- Backs the lower run of a climbing robot's left belt, and spaces the track's outer plate from the hull.
- Datum: midway between the axles, at their height. x forward, heights up from the axles, widths outward from the hull.
- Pulleys: 87.2 across, at x ±150.
- Belt: 50 wide, centred at width 28. Its lower tooth tips follow an arc of 1558 radius, lowest at -48.6. A rib 5 wide stands 1.5 beyond them. The upper run's rib hangs down to 39.7.
- Hull: M5 threads, 8 deep, at x -75, -15 and 55, heights -6 and 29.
- Outer plate: inner face at width 53.5; M3 screws at x -106 and 85, heights ±26.
- Load: up to 600 N from the wall. On a flat wall it centres near x -10.
- Welds lift the belt's teeth 3 mm, in either driving direction.
- Must come off from outside for a belt change. Wet, unlubricated. 30 a year.

The belt's teeth slide on this piece all day without oil, so it is HDPE, milled from slab to the full 53.5 width. All cuts but the groove for the belt's rib run across it, which suits the router.

The shoe is 5 thick and follows the belt's arc 0.1 mm behind the tooth tips. A groove 6 wide lets the rib pass. Both ends rise 5.5 mm in a ramp, so teeth lifted 3 mm by a weld slide under the shoe instead of catching its end. The belt's rib sets the rise: lifted with the teeth, it stands 4.5 above their resting tips, and the groove runs out on the ramp, so the end itself must clear the rib. A rise of 4 would clear only 4.1, and the rib would scrape over the end's edge at each weld. With 5.5 the end stands 5.6 above the tips and clears the rib by 1.1.

Windows remove the rest, down to walls and ribs of 3.5, and 2.5 round the M5 counterbores. Ribs stand at the three screw columns. The middle one forks to feet at x -33 and 12, on either side of where a flat wall presses, because a single rib at -15 would concentrate that pressure on one line.

Six M5 screws sink 41.5 mm into counterbores and clamp the last 12 mm, so short screws reach the hull from outside. The top stays at 39, just under the upper rib.

The part in FreeCAD (millimetres):

```python
"""Track beam left, mirrored from the right one. x points forward and y up from the axles; the width runs from the hull at z = 0 outward to z = -53.5."""

import math
import FreeCAD as App
import Part
from FreeCAD import Vector

LEFT, RIGHT = 1, -1
SIDES = (LEFT, RIGHT)
UP = Vector(0, 0, 1)
DOWN = Vector(0, 0, -1)
PITCHES = {2: 0.4, 2.5: 0.45, 3: 0.5, 4: 0.7, 5: 0.8, 6: 1, 10: 1, 12: 1, 16: 1, 22: 1}  # from M10 up, fine threads
CLEARANCE = {2: 2.4, 2.5: 2.9, 3: 3.4, 4: 4.5, 5: 5.5, 6: 6.6}
CENTRES, AXLE_Z = 300, 56
DRIVE_X, IDLER_X = -CENTRES / 2, CENTRES / 2
BELT_PITCH = 10
PULLEY_TEETH = 28
BELT_Y = 133
TREAD_T = 3
PITCH_R = PULLEY_TEETH * BELT_PITCH / (2 * math.pi)
LAND_R, BACK_R = PITCH_R - 0.9, PITCH_R + 1
TOOTH_H = 2.5
RIB_H = 4
RIB_GROOVE = 6
SAG = AXLE_Z - BACK_R - TREAD_T  # the lower run is bellied to suit a 3 m vessel
BELLY_R = ((CENTRES / 2) ** 2 + SAG**2) / (2 * SAG)
BELLY_ANGLE = math.asin(CENTRES / 2 / BELLY_R)
PULLEY_R = 43.62
OUTER_Y = 158.5
OUTER_SCREWS = [(x, AXLE_Z + dz) for x in (-106, 85) for dz in (-26, 26)]
BEAM_END, BEAM_TOP, BEAM_WALL, SHOE_T = 116, 95, 3.5, 5
SHOE_RAMP_ANGLE, SHOE_RAMP_RISE = 20, 5.5  # a ramp at each end leads the belt's teeth and rib under the shoe when a weld lifts them
CUP_XS, FORK_X, FORK_FEET = (-75, 55), -15, (-33, 12)  # a rib beside each pair of the robot's suction cups; a third forks down to where a flat wall bears on the shoe
BEAM_RIBS, BEAM_BOSS_R, BEAM_SEAT, BEAM_SCREW_ZS = (CUP_XS[0], FORK_X, CUP_XS[1]), 7.5, 12, (50, 85)
BEAM_SCREWS = [(x, z) for x in BEAM_RIBS for z in BEAM_SCREW_ZS]
HALF = 105


def panel(x0, x1, y0, y1, r=0):
    if not r:
        return Part.makePlane(x1 - x0, y1 - y0, Vector(x0, y0, 0))
    corners = [(x0 + r, y0 + r, 180), (x1 - r, y0 + r, 270), (x1 - r, y1 - r, 0), (x0 + r, y1 - r, 90)]
    arcs = [Part.makeCircle(r, Vector(x, y, 0), UP, a, a + 90) for x, y, a in corners]
    lines = [Part.makeLine(a.Vertexes[-1].Point, b.Vertexes[0].Point) for a, b in zip(arcs, arcs[1:] + arcs[:1])]
    return Part.Face(Part.Wire([edge for pair in zip(arcs, lines) for edge in pair]))


def disc(x, y, r):
    """A round face whose seam is at the top."""
    centre = Vector(x, y, 0)
    return Part.Face(Part.Wire(Part.makeCircle(r, centre))).rotated(centre, UP, 90)


def eased(pocket, r):
    """The pocket as a cutter leaves it: its sharp corners rounded."""
    return [eased_face for face in pocket.Faces for eased_face in face.makeOffset2D(-r).makeOffset2D(r).Faces]


def drill_point(d):
    return d / 2 / math.tan(math.radians(59))


def bored(d, depth):
    """A hole with a flat floor, or one right through."""
    return Part.makeCylinder(d / 2, depth, Vector(0, 0, 0), DOWN)


def tapped(d, depth):
    """A blind thread; the tap drill goes three pitches deeper."""
    core, deep = d - PITCHES[d], depth + 3 * PITCHES[d]
    point = Part.makeCone(core / 2, 0, drill_point(core), Vector(0, 0, -deep), DOWN)
    return bored(d, depth).fuse(bored(core, deep)).fuse(point)


def counterbored(d, sink, depth):
    return bored(CLEARANCE[d], depth).fuse(bored(2 * d, sink))


def track_loop(r):
    """The outline that runs round both axles at radius r, with the belly below."""
    x, y = CENTRES / 2 + r * math.sin(BELLY_ANGLE), -r * math.cos(BELLY_ANGLE)
    left, right = Vector(-x, y, 0), Vector(x, y, 0)
    idler_top, drive_top = Vector(IDLER_X, r, 0), Vector(DRIVE_X, r, 0)
    return Part.Face(Part.Wire([
        Part.Arc(left, Vector(0, -SAG - r, 0), right).toShape(),
        Part.Arc(right, Vector(IDLER_X + r, 0, 0), idler_top).toShape(),
        Part.LineSegment(idler_top, drive_top).toShape(),
        Part.Arc(drive_top, Vector(DRIVE_X - r, 0, 0), left).toShape(),
    ]))


BEAM_W = OUTER_Y - HALF
SHOE_R = LAND_R - TOOTH_H - 0.1
SHOE_GROOVE_R = LAND_R - RIB_H - 0.4
SHOE_TIP = BELLY_R - SAG - math.sqrt((BELLY_R + SHOE_R) ** 2 - BEAM_END**2) + SHOE_RAMP_RISE


def beam_outline(wall=0, shoe=0):
    outline = track_loop(SHOE_R - shoe).common(panel(wall - BEAM_END, BEAM_END - wall, -AXLE_Z, BEAM_TOP - AXLE_Z - wall))
    for x in (DRIVE_X, IDLER_X):
        outline = outline.cut(disc(x, 0, PULLEY_R + 2 + wall))
    for s in SIDES:
        ramp = panel(-BEAM_END / 2, BEAM_END / 2, -2 * SHOE_RAMP_RISE, 0)
        ramp = ramp.rotated(Vector(0, 0, 0), UP, s * SHOE_RAMP_ANGLE)
        outline = outline.cut(ramp.translated(Vector(s * BEAM_END, SHOE_TIP + shoe, 0)))
    return outline


def make_track_beam_right():
    """Spaces the outer plate; its bellied shoe backs the lower run. z runs outward from the side plate."""
    beam = beam_outline().Faces[0].extrude(UP * BEAM_W)

    low, high = (z - AXLE_Z for z in BEAM_SCREW_ZS)
    windows = beam_outline(BEAM_WALL, SHOE_T).common(panel(OUTER_SCREWS[0][0] + 5.5, BEAM_END, -AXLE_Z, AXLE_Z))
    webs = []
    for x in BEAM_RIBS:
        webs.append(panel(x - BEAM_WALL / 2, x + BEAM_WALL / 2, low if x == FORK_X else -AXLE_Z, AXLE_Z))
        webs.append(panel(x - BEAM_BOSS_R, x + BEAM_BOSS_R, high - BEAM_BOSS_R, AXLE_Z, BEAM_BOSS_R - 0.1))
        webs.append(disc(x, low, BEAM_BOSS_R))
    fork = Vector(FORK_X, low, 0)
    for x in FORK_FEET:
        foot = Vector(x, -SAG - SHOE_R, 0)
        side = UP.cross(foot - fork).normalize() * (BEAM_WALL / 2)
        webs.append(Part.Face(Part.makePolygon([fork + side, foot + side, foot - side, fork - side, fork + side])))
    for x, z in OUTER_SCREWS[2:]:
        webs.append(panel(x - 5, x + 5, *sorted((z - AXLE_Z - math.copysign(5, z - AXLE_Z), math.copysign(AXLE_Z, z - AXLE_Z))), 4.9))
    for web in webs:
        windows = windows.cut(web)
    for window in eased(windows, 5.5):
        beam = beam.cut(window.extrude(UP * BEAM_W))

    groove = track_loop(PITCH_R).cut(track_loop(SHOE_GROOVE_R)).common(panel(DRIVE_X, IDLER_X, -AXLE_Z, 0))
    for face in groove.Faces:
        beam = beam.cut(face.translated(UP * (BELT_Y - HALF - RIB_GROOVE / 2)).extrude(UP * RIB_GROOVE))

    for x, z in BEAM_SCREWS:  # it comes off from outside, to change the belt
        beam = beam.cut(counterbored(5, BEAM_W - BEAM_SEAT, BEAM_W).translated(Vector(x, z - AXLE_Z, BEAM_W)))
    for x, z in OUTER_SCREWS:
        beam = beam.cut(tapped(3, 12).translated(Vector(x, z - AXLE_Z, BEAM_W)))
    return beam.removeSplitter()


result = make_track_beam_right().mirror(Vector(0, 0, 0), UP)
Part.show(result)
```
